A fingertip opens this module by a thin wire handle, and needs something softer and thicker to push on. Design the sleeve for it, 200,000 a year. The wire is 0.8 mm thick, and its crossbar is straight for 11.2 mm between bends. When the handle is shut, the crossbar's axis lies 0.8 mm above the module's metal nose, and the sleeve is what rests there. The finger pulls or presses with up to 12.5 N. The sleeve must not slide about on the wire. Its colour tells the user the fibre type: blue, for singlemode. It works indoors, at up to 70 °C.

I cut the sleeve from extruded TPE tube, coloured blue right through. One constant section needs no mould.

The outside is 1.6 mm as cut and swells to about 1.65 mm on the wire. So it meets the nose with about 0.02 mm of squeeze and gives the handle a soft stop. The bore is 0.7 mm on a 0.8 mm wire. The tube stretches by a seventh and grips by itself, without glue. The wall is 0.45 mm as cut and about 0.42 mm once stretched.

At 8 mm long it stays 1.6 mm clear of the bend at each end. It has to go on while the wire is still straight, since it would be hard to push round the finished bends.

The model, in FreeCAD:

```python
"""Grip sleeve."""

import FreeCAD as App
import Part
from FreeCAD import Vector

GRIP_D = 1.6
GRIP_L = 8
GRIP_BORE = 0.7

origin = Vector(0, 0, 0)
axis = Vector(0, 1, 0)

half = Part.makeCylinder(GRIP_D / 2, GRIP_L / 2, origin, axis).cut(
    Part.makeCylinder(GRIP_BORE / 2, GRIP_L / 2, origin, axis)
)
sleeve = half.fuse(half.mirror(origin, axis))

result = sleeve
Part.show(result)
```
